A palletizing robot stands on a tall hollow column made in two halves; design the front one. Datum: column axis and floor; front toward −Y.

It is welded between a foot plate, top at Z 20, and a top plate, underside at Z 2,612. The halves meet at Y 0, X ±370, and the front lies at Y −370. The top plate is 790 square with its corners cut along |X| + |Y| = 680, and the column must stay 20 inside its edge.

A motor hangs inside at X ±87, down to Z 2,340. Its plugs stand out on its +X side, to X 130, and are reached from the front. Two warning strips, 60 wide and 700 high, each need M6 threads 320 above and below their middles: X −225, Z 1,160 on the front, and Y −185, Z 1,720 on the −X side. The whole column carries 15 kN and a bending moment of 12,250 N m. 200 yearly.

I laser-cut this half from 8 mm S235 and fold it four times by 45°. The blank is about 1,350 by 2,592, so it fits a 1.5 by 3 m sheet. A whole column wouldn't.

A square corner would reach |X| + |Y| = 740 and stick out past the top plate. Cutting the corners back by 100 brings that to 640, which is 28 mm inside the plate's edge. It still leaves 520 of flat on the front, and the warning strip needs flat out to 255 from the middle.

The motor's window is 280 by 425, from X −105 to 175 and from Z 2,160 to 2,585, with a 10 mm radius in its corners. It lies off centre, so that 45 mm stay open beside the plugs. Above it 27 mm of sheet remain for the weld to the top plate.

With a rear half of the same wall, the closed ring has about 4.9 million mm³. The moment makes under 3 MPa there, and somewhat more beside the window. The strips' M6 holes are tapped straight into the wall.

The part in OpenSCAD (millimetres):

```openscad
// Front shell.
//
// Half of the column, with the window to the motor.
//
// Drawn lying on its front: the origin is at floor level in the middle of the front's outer face,
// x runs toward the column's -X, y up, and z into the column (its +Y).

$fn = 96;
eps = 0.01;

PEDESTAL_H = 2650;

COLUMN = 740;
COLUMN_CORNER = 100;
COLUMN_T = 8;
COLUMN_BEND = 16;
FOOT_T = 20;
TOP_T = 38;
COLUMN_H = PEDESTAL_H - FOOT_T - TOP_T;
WINDOW = [-105, 2160, 175, 2585];
WINDOW_R = 10;

STRIP_BOLT = 6;
STRIP_BOLTS = [-320, 320];

module column_outline() {
    flat = COLUMN / 2 - COLUMN_CORNER;
    polygon([
        [-flat, 0], [flat, 0],
        [COLUMN / 2, COLUMN_CORNER], [COLUMN / 2, COLUMN],
        [-COLUMN / 2, COLUMN], [-COLUMN / 2, COLUMN_CORNER]
    ]);
}

// Half of the column: a face, two corners and two half faces.
module shell_profile() {
    bend_outside = COLUMN_BEND + COLUMN_T;
    intersection() {
        difference() {
            offset(r = bend_outside) offset(delta = -bend_outside) column_outline();
            offset(r = COLUMN_BEND) offset(delta = -bend_outside) column_outline();
        }
        translate([-COLUMN / 2 - 1, -1]) square([COLUMN + 2, COLUMN / 2 + 1]);
    }
}

module window() {
    translate([-WINDOW[2], WINDOW[1], -eps])
        linear_extrude(COLUMN_T + 2 * eps)
            offset(r = WINDOW_R) offset(delta = -WINDOW_R)
                square([WINDOW[2] - WINDOW[0], WINDOW[3] - WINDOW[1]]);
}

// Holes for a warning strip, from the outer face inward along z.
module strip_holes() {
    for (y = STRIP_BOLTS)
        translate([0, y, -eps])
            cylinder(d = STRIP_BOLT, h = COLUMN_T + 2 * eps);
}

module front_shell() {
    difference() {
        translate([0, FOOT_T + COLUMN_H, 0])
            rotate([90, 0, 0])
                linear_extrude(COLUMN_H) shell_profile();
        window();
        translate([225, 1160, 0]) strip_holes();
        translate([COLUMN / 2, 1720, 185]) rotate([0, -90, 0]) strip_holes();
    }
}

front_shell();
```
